Where the hose pack enters a robot's welding torch, this part ties it to the two-part housing. Heights are from the housing's top.

- Housing: the halves close round a Ø45 neck. The roof's inner face is flat at -3.5 mm from Ø46.9 out to Ø48; inside Ø46.9 it rises, to -2.4 at the neck. From -3.5 down to -9.7 the room is Ø48 or wider. A rib 5.8 mm wide in each half can take the twist.
- Hose: a cuff of Ø42 outside and 35 inside stands on this part's upper end at 61 mm.
- A screwed collar, M44 x 1 over 9 mm, comes down to 52 mm and clamps the cuff.
- A power cable, gas hose, liner and motor lead pass through the middle.
- Load: 100 N of pull, and the hose's twist.
- A hand grips it when the collar is tightened.
- Hot shop, spatter. 500 a year.

PA6 with 30% glass, in a flame-retardant grade, takes the spatter and the clamping. The part is a tube, so it is moulded with a core along its axis. The thread and the groove under the body are undercuts for that mould and are turned afterwards.

A foot of Ø47.4, 2 mm thick, sits under the housing's roof. The roof's flat meets only the outer 0.26 mm of its ledge, about 35 mm², which takes 100 N at 2.9 MPa. That is little for this nylon, but the ledge's outer edge must stay sharp when the groove is turned. Two 6 mm notches in the foot fit over the housing's ribs and stop the twist.

The bore is 41.8 mm at the foot, with a wall of 3.4 to 3.9 mm in the body and 1.6 mm in the groove. It narrows to 38 mm at the top, which makes a rim for the cuff to stand on.

Eighteen ribs, 6 mm wide and 0.8 mm proud, give the hand a hold. They run lengthwise, so the mould can release them.

CAD program (CadQuery, mm):

```python
"""Rear sleeve."""

from math import radians, tan
import cadquery as cq

RELIEF = 1.5
DRAFT = 1
SPIGOT_D = 45
SPIGOT_FLANGE = 47.4
SPIGOT_Z = (-5.7, -3.7)
SPIGOT_KEY = 6  # width of the foot's two notches; a rib in each half of the housing stands in one and takes the hose's twist
SLEEVE_D = 49
SLEEVE_Z = (26, 52)
SLEEVE_RIBS = 18
SLEEVE_M = 44
HOSE_D = 39

(ribs, top), (foot, flange), bore = SLEEVE_Z, SPIGOT_Z, SPIGOT_D - 3.2

# corners (diameter, z) of the half section
corners = [
    (bore, foot),
    (SPIGOT_FLANGE - 0.1, foot),
    (SPIGOT_FLANGE, flange),
    (SPIGOT_D, flange),
    (SPIGOT_D, 0.2),
    (SLEEVE_D - 0.6, 0.2),
    (SLEEVE_D, ribs),
    (SLEEVE_D - 0.6, top),
    # the relief that the fine thread ends in at its shoulder
    (SLEEVE_M - 1.4, top),
    (SLEEVE_M - 1.4, top + RELIEF),
    (SLEEVE_M, top + RELIEF),
    (SLEEVE_M, top + 8),
    (SLEEVE_M - 2, top + 9),
    (HOSE_D - 1, top + 9),
    (HOSE_D - 0.7, top - 2.5),
    (bore - 1, top - 2.5),
]
body = (
    cq.Workplane("XZ")
    .polyline([(d / 2, z) for d, z in corners])
    .close()
    .revolve(360, (0, 0), (0, 1))
    .edges()
    .filter(lambda e: e.geomType() == "CIRCLE" and abs(e.radius() - (bore - 1) / 2) < 1e-3)
    .fillet(0.8)
)

grip = (
    cq.Workplane("XY", origin=(0, 0, ribs))
    .polarArray(SLEEVE_D / 2 - 0.6, 0, 360, SLEEVE_RIBS)
    .rect(2.8, 6)
    .extrude(top - ribs - 0.5, taper=0.7)
)

key, depth = SPIGOT_KEY / 2, 3
flare = depth * tan(radians(DRAFT))
notches = (
    cq.Workplane("XZ")
    .polyline([
        (-key, flange),
        (key, flange),
        (key + flare, flange - depth),
        (-key - flare, flange - depth),
    ])
    .close()
    .extrude(SLEEVE_D, both=True)
)

result = body.union(grip).cut(notches)
```
